- Closes the top of a round outdoor robot, and comes off for service. Sun, rain, IP54; 300 a year.
- Datum: top of the housing's flange; angles from the front toward the robot's left.
- Flange: outer radius 184 mm, bore radius 168, 2.5 thick. Six round notches, 12.8 wide, centred on radius 164.5 at 15° and every 60° on; the underside ramps beside them.
- Foam ring on the flange, radius 180.5 to 183.7, to be pressed from 2 to 1.4 mm.
- A 2.9 mm locking screw enters radially at 160°, 7 below the datum, and reaches radius 162.
- A 180 mm disc lies on the lid, its underside 10.5 above the datum. Four 6.2 mm bosses on radius 80 reach 6.5 further down. A 1.5 mm foam ring, radius 85.6 to 88.8, seals it.
- A button housing, 67 × 50, hangs from the disc's middle.
- A trim arc, 24 wide and 2 thick on radius 139, spans 170° at the front between the centres of its round ends, 180° over all, and stands 1 proud.

The lid must seal all round, yet come off quickly. Six bosses on its underside carry screws with 12 mm washers. These drop through the flange's notches, and a 5° turn takes them under the flange, where they hold the foam at 1.4 mm. Two prongs straddle the locking screw, so the lid can't turn back.

It is moulded in ASA, which stands up to sunlight, with a 3 mm wall. Twelve ribs, 5 mm deep, stiffen the broad ring between the recess and the rim. The six bosses centre it in the flange's bore, with about 0.4 mm of play all round; a spigot between them stands 0.9 mm inside the bore.

The middle is sunk 2.5 mm for the disc. Four sunk seats take its bosses, and a 74 × 51 mm opening passes the button housing. The disc's foam lies in a groove 1 mm deep, outside all these holes, so that water on the lid can't reach them. The arc's pocket is closed underneath and 1 mm deep. A small relief in it leaves room for the arc's gate mark.

The model, in CadQuery:

```python
"""Lid. It goes on last: its washers drop through the notches of the drum (the housing), and a short turn draws it down on its seal.

Heights are taken from the ground, so the brief's datum, the top of the flange, lies at z = 197. The front is -y and the robot's left is +x.
"""

from math import cos, radians, sin, tan
import cadquery as cq

WALL = 2.5
DRAFT = 1.0
SLOPE = tan(radians(DRAFT))
BOSS_D = 6.5
PILOT_D = 2.3
SCREW_HOLE = 3.3
SIDES = (1, -1)
TOP = 210
DRUM_R, DRUM_TOP = 184, 197
FLANGE_R = 168  # bore of the drum's top flange
LID_T, LID_EDGE_R = 3, 4
SEAL_GAP = 1.4
GASKET_GAP = 1
DISC_SEAL_R = (85.6, 88.8)
LID_RIBS = 12
LID_SCREW_R = 164.5
LID_SCREW_AT = (10, 70, 130, 190, 250, 310)
LOCK_AT = 160
LOCK_Z = 190
RECESS_R, RECESS_Z = 101, 207.5
DISC_SCREW_R, DISC_BOSS_Z, DISC_PAD_T = 80, 201, 2
RING_D = 68
BUTTON_WAY_D = 45
ARC_R = 139
ARC_W = 24
ARC_HALF = 85
ARC_SUNK = 1
GATE_RELIEF = (8, 3, 0.6)  # room in the lid for the vestige of the arc's gate


def polar(r, angle, about=(0, 0)):
    return about[0] + r * cos(radians(angle)), about[1] + r * sin(radians(angle))


def around(r, azimuth):
    return polar(r, azimuth - 90)


LID_UNDER, RECESS_UNDER, SKIRT_Z, FLANGE_UNDER = TOP - LID_T, RECESS_Z - LID_T, DRUM_TOP + SEAL_GAP, DRUM_TOP - WALL


def turned(*points):
    """The solid of an outline (r, z) revolved about z."""
    return cq.Workplane("XZ").polyline(points).close().revolve(360, (0, 0, 0), (0, 1, 0))


def ring(bore, outside, z0, z1):
    return cq.Workplane(origin=(0, 0, z0)).circle(outside / 2).circle(bore / 2).extrude(z1 - z0)


def boss(d, root, tip):
    """A drafted round boss or pocket, d across at its tip."""
    height = abs(tip - root)
    return cq.Solid.makeCone(d / 2 + height * SLOPE, d / 2, height, cq.Vector(0, 0, root), cq.Vector(0, 0, tip - root))


def pilot(mouth, end, d=PILOT_D):
    """The hole for a thread-forming screw, with its lead-in."""
    way = 1 if end > mouth else -1
    return turned((0, mouth), (d / 2 + 0.4, mouth), (d / 2, mouth + way * 0.4), (d / 2, end), (0, end))


def smile(width, top, depth):
    inner, outer = ARC_R - width / 2, ARC_R + width / 2
    return (
        cq.Workplane(origin=(0, 0, top))
        .moveTo(*around(outer, -ARC_HALF))
        .threePointArc(around(outer, 0), around(outer, ARC_HALF))
        .threePointArc(polar(width / 2, ARC_HALF, around(ARC_R, ARC_HALF)), around(inner, ARC_HALF))
        .threePointArc(around(inner, 0), around(inner, -ARC_HALF))
        .threePointArc(polar(width / 2, 180 - ARC_HALF, around(ARC_R, -ARC_HALF)), around(outer, -ARC_HALF))
        .close()
        .extrude(-depth)
    )


pad_z = DISC_BOSS_Z - DISC_PAD_T
lid = turned((0, RECESS_Z), (RECESS_R - 0.1, RECESS_Z), (RECESS_R, TOP), (DRUM_R - 0.2, TOP), (DRUM_R, SKIRT_Z), (DRUM_R - LID_T, SKIRT_Z),
             (DRUM_R - LID_T - 0.2, LID_UNDER), (RECESS_R + 3.5, LID_UNDER), (RECESS_R + 1.5, RECESS_UNDER), (0, RECESS_UNDER))
lid = lid.edges("%CIRCLE").filter(lambda e: abs(e.radius() - (DRUM_R - 0.2)) < 0.01).fillet(LID_EDGE_R)
lid = lid.edges("%CIRCLE").filter(lambda e: abs(e.radius() - (DRUM_R - LID_T - 0.2)) < 0.01).fillet(1)

lid = lid.cut(smile(ARC_W + 0.4, TOP, ARC_SUNK))
relief = (  # under the arc's gate
    cq.Workplane(origin=(0, -ARC_R - ARC_W / 2, TOP - ARC_SUNK))
    .rect(GATE_RELIEF[0], 2 * GATE_RELIEF[1])
    .extrude(-GATE_RELIEF[2])
    .edges("|Z")
    .fillet(1)
    .intersect(smile(ARC_W + 0.4, TOP - ARC_SUNK, GATE_RELIEF[2]))
)
lid = lid.cut(relief)

spigot = turned((FLANGE_R - 2.6, LID_UNDER), (FLANGE_R - 2.4, FLANGE_UNDER), (FLANGE_R - 1.4, FLANGE_UNDER),
                (FLANGE_R - 0.95, FLANGE_UNDER + 1), (FLANGE_R - 0.75, LID_UNDER))
lid = lid.union(spigot)

fork = (  # the fork that the lock screw stands in
    cq.Workplane(origin=(0, 0, LID_UNDER))
    .pushPoints([(s * (1.5 + 6) / 2, (1.5 + 4) / 2 - FLANGE_R) for s in SIDES])
    .rect(6 - 1.5, 4 - 1.5)
    .extrude(LOCK_Z - 3 - LID_UNDER, taper=DRAFT)
    .rotate((0, 0, 0), (0, 0, 1), LOCK_AT)
)
lid = lid.union(fork)

# the disc seal's groove
lid = lid.cut(ring(2 * DISC_SEAL_R[0] - 0.6, 2 * DISC_SEAL_R[1] + 0.6, RECESS_Z - GASKET_GAP, RECESS_Z))

rib_start, rib_end = RECESS_R + 4, FLANGE_R - 1.8
ribs = (
    cq.Workplane(origin=(0, 0, LID_UNDER))
    .polarArray((rib_start + rib_end) / 2, 180 / LID_RIBS, 360, LID_RIBS)
    .rect(rib_end - rib_start, 1.6)
    .extrude(-5, taper=DRAFT)
)
lid = lid.union(ribs)

for a in LID_SCREW_AT:
    at = (*around(LID_SCREW_R, a), 0)
    lid = lid.union(cq.Workplane(obj=boss(BOSS_D - 0.3, LID_UNDER, FLANGE_UNDER)).translate(at))
    lid = lid.cut(pilot(FLANGE_UNDER, LID_UNDER - 1).translate(at))

for a in (0, 90, 180, 270):  # sunk seats for the disc's bosses
    x, y = polar(DISC_SCREW_R, a)
    lid = lid.union(cq.Workplane(obj=boss(BOSS_D + 4.4, RECESS_UNDER, pad_z)).translate((x, y, 0)))
    lid = lid.cut(cq.Workplane(obj=boss(BOSS_D + 0.4, RECESS_Z, DISC_BOSS_Z)).translate((x, y, 0)))
    lid = lid.cut(cq.Workplane(origin=(x, y, pad_z)).circle(SCREW_HOLE / 2).extrude(DISC_PAD_T))

button_way = (  # the way for the button
    cq.Workplane(origin=(0, 0, RECESS_UNDER))
    .rect(RING_D + 6, BUTTON_WAY_D + 6)
    .extrude(LID_T)
    .edges("|Z")
    .fillet(16)
)
lid = lid.cut(button_way)

result = lid
```
